Please design the plate that surrounds the two gears of a small oil pump. It is clamped between a valve block above and a cover below, both with ground faces. Positions (x, y) are in mm from the drive gear's axis.

The gears are 14.6 mm over the tips and 5.5 mm wide, at (0, 0) and (-12.6, 0). Their journals have 0.03 mm of play. They need 0.02 to 0.05 mm of side clearance in all. Oil enters through a 5 mm hole in the cover at (-6.3, -8.5) and leaves through one in the block at (-6.3, 8.5).

Two 4 mm dowels stand at (-25.3, 0) and (12.7, 0), and M4 screws pass at (-21.3, ±12) and (8.7, ±12). Beside the plate, 9 mm washers sit under the block at (3.9, 22.2) and (-3.9, -22.2).

Pressure reaches 30 bar, and the pump sometimes starts dry. It hangs in the tank. Yearly need: 1,500.

Clearance decides how much this pump delivers, so the plate is mainly a matter of accuracy. I make it 5.54 mm thick, which gives the gears 0.04 mm at their sides. A gasket would upset that, so ground faces do the sealing.

The two bores are 14.68 mm, 0.04 mm larger than the tips all round. Journal play uses up 0.015 mm of this and leaves 0.025 mm for errors of position. Bores and dowel holes are therefore machined in one set-up. A 5 mm wide slot across the middle opens each side of the mesh to its port.

The outline is 48 x 34 mm. Its width clears the washers by about 0.7 mm, and its length leaves 3 mm outside the dowels.

Strength is no problem: 3 MPa x 27.3 x 5.54 mm = 450 N, on two walls of 35 mm2 beside the dowels, is about 6 MPa. I choose cast iron because it grinds flat and tolerates a tip that grazes it during a dry start.

The part in build123d (millimetres):

```python
"""Gear housing."""

from build123d import *

M4_CLEAR = 4.5
MODULE = 1
TEETH = 12
SHIFT = 0.3
GEAR_W = 5.5
TIP_D, CENTRES = MODULE * (TEETH + 2 + 2 * SHIFT), MODULE * (TEETH + 2 * SHIFT)
TIP_PLAY = 0.08
SIDE_PLAY = 0.04
HOUSING_T = GEAR_W + SIDE_PLAY
MESH_X, PORT_Y, PORT_D = -CENTRES / 2, 8.5, 5
JOURNALS = [(0, 0), (-CENTRES, 0)]
PUMP_L = 48
PUMP_W = 34
PUMP_R = 5
PUMP_SCREWS = [(MESH_X + x, y) for x in (-15, 15) for y in (-12, 12)]
DOWELS = [(MESH_X + x, 0) for x in (-19, 19)]
DOWEL_D = 4
DOWEL_DEPTH = 8
CUT = Mode.SUBTRACT


def pump_plate(t):
    """What gear housing and cover share. In the cover the dowel holes end blind, and shut the dowels in."""
    with BuildSketch() as plan:
        with Locations((MESH_X, 0)):
            RectangleRounded(PUMP_L, PUMP_W, PUMP_R)
        with Locations(*PUMP_SCREWS):
            Circle(M4_CLEAR / 2, mode=CUT)
    extrude(plan.sketch, t)
    with Locations(*[(x, y, t) for x, y in DOWELS]):
        Hole(DOWEL_D / 2, DOWEL_DEPTH)


with BuildPart() as housing:
    pump_plate(HOUSING_T)
    with BuildSketch():
        with Locations(*JOURNALS):
            Circle((TIP_D + TIP_PLAY) / 2)
        with Locations((MESH_X, 0)):
            SlotCenterToCenter(2 * PORT_Y, PORT_D, rotation=90)
    extrude(amount=HOUSING_T, mode=CUT)

result = housing.part
```
